The rods of a delta robot end in open cups that sit on steel balls. Springs press each cup on, and it must lift off by hand. This part is the bearing surface between cup and ball.

- Ball: hardened steel, 9.96 mm diameter, on a 5 mm neck. Datum: its centre.
- Pocket in the aluminium cup: 14 mm diameter, from 6.5 mm behind the centre to a rim 1.5 mm in front, with a 4 mm radius at the bottom edge.
- The neck tilts up to 37 degrees from the cup's axis.
- Load: 90 N in work and 410 N at most, square to the cup's axis; 42 N of spring force along it.
- No grease, little play. A worn one must come out without harm to the cup.
- 1,200 a year.

Acetal runs dry on hardened steel, and 1,200 a year carry a simple two-part mould. That mould needs a seat without undercut. The seat takes almost half the ball and then runs on past the equator with 3 degrees of draft. The core draws straight out, the cup lifts off freely, and there is still a wall to take the load across the cup. That load can't spread over the whole half disc below the equator: it would push the cup off as hard as it pushes across, and the springs hold only 42 N. So the ball bears on a band where seat and wall meet, and there the 3 degrees turn 410 N into only 21 N of push. I estimate the band at 410 N as 1.5 mm by 8 mm: 12 mm² and 34 MPa on average, with perhaps twice that in its middle, which is about acetal's yield. The 90 N of work make less than 8 MPa. Whether a peak of 410 N leaves a dent, and so play, is open: load a liner that way and measure its play before and after.

The outside is 14.08 mm, a press fit of 0.08 mm in the pocket. Pressing closes the seat, so I mould it at 10.08 mm to end near 10.00, which leaves 0.04 mm on the ball. The walls are 2 mm at the side and about 1.5 mm at the bottom. The mouth ends in a 0.4 mm lead-in and lets the neck tilt by over 45 degrees.

A 2.5 mm hole goes through the bottom: an M3 screw turned into it jacks a worn liner out.

The part in build123d (millimetres):

```python
"""Cup liner."""

import math
from build123d import *

def polar(radius, degrees):
    return (radius * math.cos(math.radians(degrees)), radius * math.sin(math.radians(degrees)))


def on(z, spots=((0, 0),)):
    return [(x, y, z) for x, y in spots]


BALL_D = 10
CUP_RIM = 1.5
LINER_D, LINER_DEEP, LINER_R, LINER_PRESS = 14, 6.5, 4, 0.08
LINER_DRAFT, LINER_LEAD = 3, 0.4
SEAT_R = (BALL_D + LINER_PRESS) / 2  # as moulded: the press closes it to the ball's size
LINER_JACK_D = 2.5  # an M3 screw, turned into this hole, jacks a worn liner out
DOWN = (0, 0, -1)
FOOTED = (Align.CENTER, Align.CENTER, Align.MIN)


def hole(d, depth, mouths, way, lead=0):
    """Holes that run along way from their mouths, with a lead-in if they take a fit."""
    with Locations(*[Plane(m, z_dir=way).location for m in mouths]):
        Cylinder(d / 2, depth, align=FOOTED, mode=Mode.SUBTRACT)
        if lead:
            Cone(d / 2 + lead, d / 2, lead, align=FOOTED, mode=Mode.SUBTRACT)


def liner_section(d):
    """Half section of the liner's outside, and of its pocket: mouth toward +z."""
    with BuildSketch(Plane.XZ) as section:
        with Locations((0, CUP_RIM)):
            Rectangle(d / 2, CUP_RIM + LINER_DEEP, align=(Align.MIN, Align.MAX))
        fillet(section.vertices().group_by(Axis.Y)[0].sort_by(Axis.X)[-1], LINER_R)
    return section.sketch


SEAT_END = polar(SEAT_R, -LINER_DRAFT)
MOUTH_R = SEAT_END[0] + (CUP_RIM - LINER_LEAD - SEAT_END[1]) * math.tan(math.radians(LINER_DRAFT))


def liner_seat():
    """Half section of the ball's seat, with its mouth and lead-in."""
    with BuildSketch(Plane.XZ) as section:
        with BuildLine():
            ThreePointArc((0, -SEAT_R), polar(SEAT_R, -45), SEAT_END)
            Polyline(SEAT_END, (MOUTH_R, CUP_RIM - LINER_LEAD), (MOUTH_R + LINER_LEAD, CUP_RIM), (0, CUP_RIM), (0, -SEAT_R))
        make_face()
    return section.sketch


with BuildPart() as liner:
    revolve(liner_section(LINER_D + LINER_PRESS), Axis.Z)
    revolve(liner_seat(), Axis.Z, mode=Mode.SUBTRACT)
    hole(LINER_JACK_D, LINER_DEEP, on(0), DOWN)

result = liner.part
```
